Three small planets in a gearbox's first stage each run on a ball bearing. Each bearing needs an axle, held in the carrier from one side only. That makes 6,000 a year.

- Carrier: a 3.5 mm hole, 2.5 mm deep, ending in a boss. The boss face is the datum and bears on the bearing's inner ring.
- Bearing: 4 mm bore, 4 mm wide, inner ring 6 mm outside.
- A fixed shield stands 4.8 mm from the datum.
- The three axles lie on a 12 mm radius and carry 4 N m at peak between them.
- The bearing must not walk off, and it has to slide on by hand.

Each axle carries 4 / (3 × 0.012) = 111 N, 2 mm out from the boss. At the seat that bends it with 111 × 2 / 4.28 = 52 MPa, so holding it at one end is enough.

The seat is 3.52 mm, a press fit in the carrier. The journal is 3.995 mm, on which the bearing slides. The step between the two stops against the boss and sets the depth without a gauge. The journal is 4.05 mm long, so the inner ring keeps 0.05 mm of play under a 6 mm head. The head is only 0.5 mm thick and stays 0.25 mm clear of the shield.

It is a plain turned piece in 100Cr6, hardened, with seat and journal ground for the two fits. The head saves a separate clip.

The part in OpenSCAD (millimetres):

```openscad
// First axle.
//
// Its origin is in the seat's free end and +z runs toward the head, so the boss face, the brief's datum, lies at z = 2.5.
// Names that end in _AT are depths behind the face of the gearbox's front ring.

$fn = 96;

LEAD = 0.3;
BREAK = 0.15;
TIGHT = 0.02;
G5 = 0.005;
PLANET_BEARING = [4, 11, 4, 6];  // 694ZZ
FIRST_PLANET_W = PLANET_BEARING[2];
END_PLAY = 0.05;
CARRIER_AT = 19.7;
CARRIER_T = 2.2;
CARRIER_BOSS_H = 0.3;
AXLE_SEAT_D = 3.5;
AXLE_HEAD_D = PLANET_BEARING[3];
AXLE_HEAD_T = 0.5;
CARRIER_BACK_AT = CARRIER_AT + CARRIER_T;
FIRST_PLANET_AT = CARRIER_BACK_AT + CARRIER_BOSS_H;
AXLE_HEAD_AT = FIRST_PLANET_AT + FIRST_PLANET_W + END_PLAY;

seat = AXLE_SEAT_D + TIGHT;
journal = PLANET_BEARING[0] - G5;
shoulder = FIRST_PLANET_AT;
end = AXLE_HEAD_AT + AXLE_HEAD_T;

module axle() {
    translate([0, 0, -CARRIER_AT])
        rotate_extrude()
            polygon([
                [0, CARRIER_AT],
                [seat / 2 - LEAD, CARRIER_AT],
                [seat / 2, CARRIER_AT + LEAD],
                [seat / 2, shoulder],
                [journal / 2, shoulder],
                [journal / 2, AXLE_HEAD_AT],
                [AXLE_HEAD_D / 2, AXLE_HEAD_AT],
                [AXLE_HEAD_D / 2, end - BREAK],
                [AXLE_HEAD_D / 2 - BREAK, end],
                [0, end]
            ]);
}

axle();
```
